We need 150 a year of the plate that closes the bottom of an ion source and leads the flux, about 166 µWb, from shell to magnet. Datum: body axis and plate underside; angles from +X.

- **Shell:** 88 mm bore, 94 mm outside, lower end 1.5 mm up. Two M3 screws enter radially 5 mm up, at 120° and 240°.
- **Magnet:** 13 mm rod on the axis, its foot 4 mm up.
- **Above:** two M4 rods at radius 37.5 mm, 22.5° and 202.5°, pulled by hand-tightened knobs. Three M3 screws at radius 23.6 mm: 15°, 135°, 255°.
- **Below:** a sheet bracket, flat against the underside. M4 screws at (±25.5, ±25.5) and (15, -2.1) mm; M3 at (-27, ±13).
- **Lead bushes:** 8 mm necks at radius 34 mm, 0°, 90° and 270°. Their 11 x 1.9 mm flanges must lie within the underside.

It works in vacuum at about 430 °C and cools only by radiation. No trapped air.

Flux picks the material: 430 stainless is magnetic and needs no plating. Even if all the flux passed through the 4 mm floor under the magnet, π x 13 x 4 = 163 mm² would carry 1.0 T, below the 1.5 T or so where this steel saturates.

The plate is turned. The 87.9 mm spigot, the rim and the 13.5 mm magnet seat are cut in one chucking, so the magnet stands centred in the shell. At 8 mm thick the plate has room for a seat 4 mm deep, and gives the M4 rods two diameters of thread.

The threads along the axis run right through, but the bracket covers the three M3 holes at radius 23.6 mm. Their screws reach only 5 mm into the plate, so on a plain underside each would shut in a pocket of air 3 mm deep. A groove turned in the underside, 2 mm wide and 1 mm deep, therefore joins the three pockets, and a 2 mm hole through the plate at 75° on the same radius lets their air out at the top. The two radial M3 holes are blind, so a 2 mm hole crosses the end of each and lets its air out. Counterbores 2 mm deep leave the 1.9 mm ceramic flanges 0.1 mm of play, so the screws below never squeeze them. Tumbling in alumina grit leaves a matt face that radiates better than bright metal.

The model, in build123d:

```python
"""Back plate."""

from math import cos, radians, sin
from build123d import *

PITCH = {3: 0.5, 4: 0.7, 5: 0.8}
EDGE = 0.3
PLAY = 0.1
BASE_R, BASE_ANGLES = 36, (45, 135, 225, 315)  # screws into the back plate
BODY_D = 94
SHELL_T = 3
RIM_T = 1.5
SHELL_BORE = BODY_D - 2 * SHELL_T
SPIGOT_D = SHELL_BORE - PLAY
BACK_T, SEAT_D, SEAT_DEPTH = 8, 13.5, 4
FIX_ANGLES, FIX_H, FIX_TAP, FIX_DRILL, FIX_VENT = (120, 240), 5, 6, 8, 2  # screws of the shell
ROD_R = 37.5
KNOB_ANGLES = (22.5, 202.5)
STANDOFF_ANGLES = (15, 135, 255)
AIR_W, AIR_DEPTH, AIR_ANGLE = 2, 1, 75  # groove that joins the pockets under the standoffs' screws, and its vent
GAP = 2
LEAD_R, LEAD_ANGLES = 34, (270, 90, 0)
LEAD_FLANGE = 11
LEAD_NECK = 8
LEAD_PLAY = 0.3
CLEAT_X = -27
CLEAT_PITCH = 26
CLEAT_GROOVES = ((-7.5, 4), (7.5, 4), (2.7, 2.8), (-2.1, 4))  # place and width: two filament leads, anode, earth
EARTH_AT = [(15, CLEAT_GROOVES[3][0])]
STACK_R = 23.6
UP = (Align.CENTER, Align.CENTER, Align.MIN)


def polar(r, angle, across=0):
    a = radians(angle)
    return r * cos(a) - across * sin(a), r * sin(a) + across * cos(a)


def around(r, angles):
    return [polar(r, angle) for angle in angles]


BASE_AT, LEAD_AT = around(BASE_R, BASE_ANGLES), around(LEAD_R, LEAD_ANGLES)
KNOB_AT = around(ROD_R, KNOB_ANGLES)
STANDOFF_AT = around(STACK_R, STANDOFF_ANGLES)
AIR_AT = around(STACK_R, [AIR_ANGLE])
FIX_VENT_AT = around(SPIGOT_D / 2 - FIX_DRILL, FIX_ANGLES)
CLEAT_AT = [(CLEAT_X, side * CLEAT_PITCH / 2) for side in (-1, 1)]


def pierce(holes):
    """Through holes along z in the piece that is being built."""
    for d, places in holes:
        with Locations(*places):
            Hole(d / 2)


def drilled(d, depth):
    """The room of a blind hole with its drill point, from z = 0 downward."""
    with BuildPart() as hole:
        with BuildSketch(Plane.XZ):
            Polygon((0, 0), (0, -depth - 0.3 * d), (d / 2, -depth), (d / 2, 0), align=None)
        revolve()
    return hole.part


def rim(piece, d, z):
    """The round edge of diameter d at height z."""
    return piece.edges().filter_by(GeomType.CIRCLE).filter_by(
        lambda edge: abs(edge.radius - d / 2) + abs(edge.arc_center.Z - z) < 0.001)


def radial(d, height, angles):
    """Places on a cylinder, z pointing outward."""
    return [Rot(Z=angle) * Pos(d / 2, 0, height) * Rot(Y=90) for angle in angles]


with BuildPart() as plate:
    Cylinder(BODY_D / 2, RIM_T, align=UP)
    Cylinder(SPIGOT_D / 2, BACK_T, align=UP)
    chamfer(rim(plate, BODY_D, 0) + rim(plate, SPIGOT_D, BACK_T), EDGE)
    with Locations((0, 0, BACK_T)):
        Hole(SEAT_D / 2, SEAT_DEPTH)
    pierce([(4, BASE_AT + KNOB_AT + EARTH_AT), (3, STANDOFF_AT + CLEAT_AT), (FIX_VENT, FIX_VENT_AT), (AIR_W, AIR_AT)])
    with BuildSketch():  # air groove in the underside, which the bracket covers
        Circle(STACK_R + AIR_W / 2)
        Circle(STACK_R - AIR_W / 2, mode=Mode.SUBTRACT)
    extrude(amount=AIR_DEPTH, mode=Mode.SUBTRACT)
    with Locations(*radial(SPIGOT_D, FIX_H, FIX_ANGLES)):
        add(drilled(3 - PITCH[3], FIX_DRILL), mode=Mode.SUBTRACT)
        Hole(3 / 2, FIX_TAP)
    with Locations(*LEAD_AT), Locations(Rot(X=180)):
        CounterBoreHole((LEAD_NECK + LEAD_PLAY) / 2, LEAD_FLANGE / 2 + LEAD_PLAY, GAP)

result = plate.part
```
